Two runners, one at each side, keep the sliding lid of a laboratory instrument on its deck. That makes 2,000 a year.

Measure outward from the line through the lid's two bosses on that side, and down from the boss tips.

- Bosses: 6.5 mm across, 28 mm apart, with pilots for 2.9 mm tapping screws.
- Deck: edge 5 mm outward, underside 0.3 mm above the boss tips. The runner slides 200 mm beneath it.
- Compartment wall: 17 mm outward. At the ends of travel, 28 mm is free either way from midway between the bosses.
- On the right side only, an M4 ball plunger 9 mm long points up at a detent 10.5 mm outward, midway between the bosses.
- Tall stoppers stand below: stay within 30 mm of the deck.
- Worst load: a hand lifts the lid with 15 N, all on one runner.
- No lubricant above the samples; ethanol vapour and wiping.

The runner slides under the deck, dry and above open samples. Acetal does that without grease, and a flat block milled from plate needs no mould.

It reaches 15.5 mm outward. That puts 10.5 mm under the deck's edge and leaves 1.5 mm to the compartment wall. At 44 mm long it stays 6 mm short of the ends of its room.

The plunger sets the thickness of 9 mm: it fits in over its full length. Strength would allow less. With 15 N at the outer edge, the section through the two screw holes carries 15 x 15.5 = 233 N mm on (44 - 6.4) x 9²/6 = 508 mm³, or about 0.5 MPa.

Screw holes of 3.2 mm stand 28 mm apart, and the plunger's M4 hole lies midway between them. The shape is therefore the same from either end, and the left runner is this part turned half round. Its plunger hole stays empty, which costs less than a second part. Corners are R3.

The model, in build123d:

```python
"""Runner."""

from build123d import *

CUT = Mode.SUBTRACT
DOWN = (Align.CENTER, Align.CENTER, Align.MAX)
RUNNER_PITCH = 28
RUNNER_T = 9
LID_DETENT = 10.5


def at(points, z=0, plane=Plane.XY, flip=False):
    """Places on a plane, looking along its normal or against it."""
    return [plane.location * Location((x, y, z), (180 * flip, 0, 0)) for x, y in points]


def drill(places, d, depth):
    with Locations(*places):
        Cylinder(d / 2, depth, align=DOWN, mode=CUT)


def outline(*corners):
    """A face from corners (x, y) or (x, y, radius)."""
    with BuildSketch(mode=Mode.PRIVATE) as sketch:
        Polygon(*[c[:2] for c in corners], align=None)
        for x, y, r in (c for c in corners if c[2:] and c[2]):
            fillet(sketch.vertices().sort_by_distance((x, y, 0))[0], r)
    return sketch.face()


def oblong(x0, x1, y0, y1, r=0, inset=0):
    x0, x1, y0, y1, r = x0 + inset, x1 - inset, y0 + inset, y1 - inset, r and max(r - inset, 0.8)
    return outline((x0, y0, r), (x1, y0, r), (x1, y1, r), (x0, y1, r))


def prism(face, z0, z1, taper=0, mode=Mode.ADD):
    """The face, drawn from z0 to z1 and narrowing by the taper."""
    face = face if (face.normal_at().Z > 0) == (z1 > z0) else -face
    return extrude(Pos(0, 0, z0) * face, abs(z1 - z0), taper=taper, mode=mode)


with BuildPart() as runner:
    prism(oblong(-6, 15.5, -22, 22, 3), -RUNNER_T, 0)
    drill(at([(0, -RUNNER_PITCH / 2), (0, RUNNER_PITCH / 2)]), 3.2, RUNNER_T)
    drill(at([(LID_DETENT, 0)]), 4, RUNNER_T)

result = runner.part
```
